The landing gear of a spraying drone is one arch across its tank. Two of these faces, 40 mm apart inside, are joined by 1.5 mm strips along their upper and lower edges. Design the face. Datum: the arch's centre on the ground, x across, y fore and aft.

- Two rails rest on it at z = 210, with M5 bolts at x = ±45, 34 mm in y from the centre.
- Skids, 35 wide and 25 high, run in y at x = ±308. Each is riveted from its inner side at y = 36, 50 and 64, and welded.
- Between x = −150 and 122 the tank rises to z = 166 under the arch.

In a hard landing each face takes 161 N upward at each skid. Wet ground and spray. 48 a year.

Everything that this face must reach can be cut in one outline, so it is laser-cut from 2 mm 5052-H32, which welds and folds well.

The arch's underside is at z = 170, 4 mm over the tank, and its legs fall at 60° to the skids. Each heel stands on the skid's top, so the landing load goes in by contact. A foot 50 mm long is folded outward along the skid's side for the three rivets, which hold it in place for welding. At the top, a flange 140 mm wide and 19 mm deep is folded outward under the rails.

Beside that flange, at x = 70, the moment is 161 × 0.238 = 38 N m. A lone strip 30 mm deep has 300 mm³ and would see 128 MPa, twice the yield of annealed metal by a weld. As half of the closed box it has about 1,110 mm³, and sees 34 MPa.

The part in FreeCAD (millimetres):

```python
"""Bow plate."""

import math
import FreeCAD as App
import Part
from FreeCAD import Vector

CLEAR = {3: 3.4, 4: 4.5, 5: 5.5, 6: 6.6, 8: 8.5}
SHEET_T = 2
RAIL_X = 45
RAIL_Z = 210
SKID_X = 308
SKID_W = 35
SKID_H = 25
BOW_W, BOW_TOP, BOW_DEPTH, BOW_LEG, BOW_KNEE, BOW_ANGLE, BOW_R, BOW_TOE = 44, 200, 30, 36, 199, 60, 60, 3
BOW_FOOT_X = SKID_X - SKID_W / 2
BOW_FOOT_L, BOW_RIVETS, BOW_RIVET_HOLE = 50, (36, 50, 64), 4.2
RISER_W = 140
RISER_FLANGE = 19
RISER_BOLT = 34
BOTH = (-1, 1)


def mirrored(half):
    """A whole outline from its half on +x."""
    return [*half, *[(-x, *rest) for x, *rest in reversed(half)]]


def panel(points, holes=()):
    """A flat sheet on z = 0 with corners (x, y) or (x, y, radius), less holes (x, y, diameter)."""
    corners = [Vector(p[0], p[1], 0) for p in points]
    turns = []  # start, middle and end of each corner
    for i, p in enumerate(points):
        corner = corners[i]
        if len(p) == 2:
            turns.append((corner, corner, corner))
            continue
        radius = p[2]
        u = (corners[i - 1] - corner).normalize()
        v = (corners[(i + 1) % len(corners)] - corner).normalize()
        half = u.getAngle(v) / 2
        reach = radius / math.tan(half)
        middle = corner + (u + v).normalize() * (radius / math.sin(half) - radius)
        turns.append((corner + u * reach, middle, corner + v * reach))
    edges = []
    for i, (start, middle, end) in enumerate(turns):
        edges.append(Part.LineSegment(turns[i - 1][2], start).toShape())
        if len(points[i]) == 3:
            edges.append(Part.Arc(start, middle, end).toShape())
    sheet = Part.Face(Part.Wire(edges)).extrude(Vector(0, 0, SHEET_T))
    for x, y, diameter in holes:
        sheet = sheet.cut(Part.makeCylinder(diameter / 2, SHEET_T + 2, Vector(x, y, -1)))
    return sheet


def flange(width, length, corner, holes, place):
    """A flange folded up by 90 degrees, with its bend. Its x runs along the edge from its middle, its y outward; corner rounds its two free corners."""
    half = width / 2
    axis = Vector(0, 0, 2 * SHEET_T)
    section = Part.Face(Part.makePolygon([
        Vector(-half, 0, 0), Vector(-half, 0, SHEET_T), Vector(half, 0, SHEET_T), Vector(half, 0, 0), Vector(-half, 0, 0)]))
    bend = section.revolve(axis, Vector(1, 0, 0), 90)
    wall = panel([(-half, 0), (half, 0), (half, length, corner), (-half, length, corner)], holes)
    wall.rotate(axis, Vector(1, 0, 0), 90)
    return [shape.transformed(place.toMatrix()) for shape in (bend, wall)]


BOW_SLOPE = math.tan(math.radians(BOW_ANGLE))
BOW_EDGE = BOW_FOOT_X - 2 * SHEET_T  # where the feet start to bend
BOW_HEEL = SKID_H + SHEET_T
BOW_HEEL_X = BOW_KNEE + (BOW_TOP - BOW_HEEL) / BOW_SLOPE
BOW_BELLY, BELLY_R = BOW_TOP - BOW_DEPTH, BOW_R - BOW_DEPTH
BELLY_KNEE = BOW_KNEE + BOW_DEPTH / BOW_SLOPE - BOW_LEG / math.sin(math.radians(BOW_ANGLE))


def sheet_bow_plate():
    """One face of the arched leg, inside on y = 0. Each heel stands on a skid, and the foot under it lies on the skid's side; the riser's flange carries the rails."""
    riser_top, foot_top = RAIL_Z - 2 * SHEET_T, SKID_H - BOW_TOE
    face = panel(mirrored([(BELLY_KNEE, BOW_BELLY, BELLY_R), (BELLY_KNEE + (BOW_BELLY - BOW_TOE) / BOW_SLOPE, BOW_TOE), (BOW_EDGE, BOW_TOE), (BOW_EDGE, SKID_H), (BOW_HEEL_X, SKID_H),
                           (BOW_HEEL_X, BOW_HEEL), (BOW_KNEE, BOW_TOP, BOW_R), (RISER_W / 2, BOW_TOP, 4), (RISER_W / 2, riser_top)]))
    bend_end = BOW_W / 2 + SHEET_T
    holes = [(side * RAIL_X, RISER_BOLT - bend_end, CLEAR[5]) for side in BOTH]
    parts = flange(RISER_W, RISER_FLANGE, 3, holes, App.Placement(Vector(0, riser_top, 0), App.Rotation()))
    holes = [(0, y - bend_end, BOW_RIVET_HOLE) for y in BOW_RIVETS]
    for side in BOTH:
        place = App.Placement(Vector(side * BOW_EDGE, (foot_top + BOW_TOE) / 2, 0), App.Rotation(Vector(0, 0, 1), -90 * side))
        parts += flange(foot_top - BOW_TOE, BOW_FOOT_L, 3, holes, place)
    plate = face.multiFuse(parts).removeSplitter()
    # stand the plate up, its flanges towards -y
    return plate.rotated(Vector(0, 0, 0), Vector(1, 0, 0), 90)


result = sheet_bow_plate()
Part.show(result)
```
